- Job: take the drive from a servomotor's pinion to the input shaft of the reducer that turns a robot's column.
- Pinion: 24 teeth, module 2, 20°, 26 mm wide, on a parallel axis 55 mm away.
- Input shaft: a solid 25 mm stub, 26 mm long from its shoulder, with a key 8 mm wide and 22 mm long that stands 3 mm proud.
- Room: a round space of 78 mm about the stub, open toward the pinion, and 31 mm high from the shoulder.
- The pinion brings 36 N m steadily and 108 N m at peak, at up to 3,000 rpm, in both directions.
- Runs in oil; a change means lifting the column.
- Quantity: 1,500 a year.

The centre distance settles the teeth: 2 × 55 / 2 − 24 = 31. The tip circle is 66 mm, which leaves 6 mm all round in the 78 mm space. The gear is as wide as the pinion, 26 mm.

At peak the tooth force is 108 / 0.024 = 4,500 N. Bending is 4,500 / (26 × 2 × 0.36) = 240 MPa, reversing, so I use 16MnCr5, hobbed and case-hardened, with a ground bore. The teeth are 0.12 mm thinner at the pitch circle for running play.

The peak torque here is 108 × 31/24 = 140 N m. The bore is 0.03 mm under the shaft and the gear is shrunk on warm. That fit alone holds roughly 300 N m, so the key in its broached slot is a second safeguard. A plain disc without a hub is enough.

CAD program (CadQuery, mm):

```python
"""A1 gear."""

import math
import cadquery as cq

PRESS = 0.03  # interference of pressed hubs
LEAD = 0.5
KEY_WIDE, KEY_HIGH, KEY_SUNK = 8, 7, 4  # a parallel key, DIN 6885
SPUR_MODULE = 2
SPUR_WIDTH = 26
BACKLASH = 0.12


def polar(r, angle):
    return r * math.cos(math.radians(angle)), r * math.sin(math.radians(angle))


def flank_angle(teeth, module, r):
    """Half the angle of a tooth gap at radius r, for involutes of 20 degrees, in radians."""
    pressure, pitch = math.radians(20), teeth * module / 2
    here = math.acos(min(pitch * math.cos(pressure) / r, 1))
    return math.pi / (2 * teeth) + BACKLASH / (2 * pitch) - (math.tan(pressure) - pressure) + math.tan(here) - here


teeth = 31
bore = 25

blank = (
    cq.Workplane("XY")
    .circle(SPUR_MODULE * (teeth + 2) / 2)
    .circle((bore - PRESS) / 2)
    .extrude(SPUR_WIDTH)
    .edges("%CIRCLE")
    .chamfer(LEAD)
)

radii = [SPUR_MODULE * (teeth / 2 + k) for k in (-1.25, -0.7, -0.35, 0, 0.5, 1.1)]
left, right = (
    [polar(r, 180 / teeth + s * math.degrees(flank_angle(teeth, SPUR_MODULE, r))) for r in radii]
    for s in (1, -1)
)
gap = (
    cq.Workplane("XY")
    .moveTo(*left[0])
    .lineTo(*left[1])
    .spline(left[2:], includeCurrent=True)
    .lineTo(*right[-1])
    .spline(right[-2:0:-1], includeCurrent=True)
    .lineTo(*right[0])
    .close()
    .extrude(SPUR_WIDTH)
)
gaps = (
    cq.Workplane("XY")
    .polarArray(0, 0, 360, teeth)
    .eachpoint(lambda loc: gap.val().moved(loc))
)

keyway = cq.Workplane("XY", origin=(0, 0, -1)).box(
    bore / 2 - KEY_SUNK + KEY_HIGH + 0.1, KEY_WIDE, SPUR_WIDTH + 2, centered=(False, True, False)
)

result = blank.cut(gaps).cut(keyway)
```
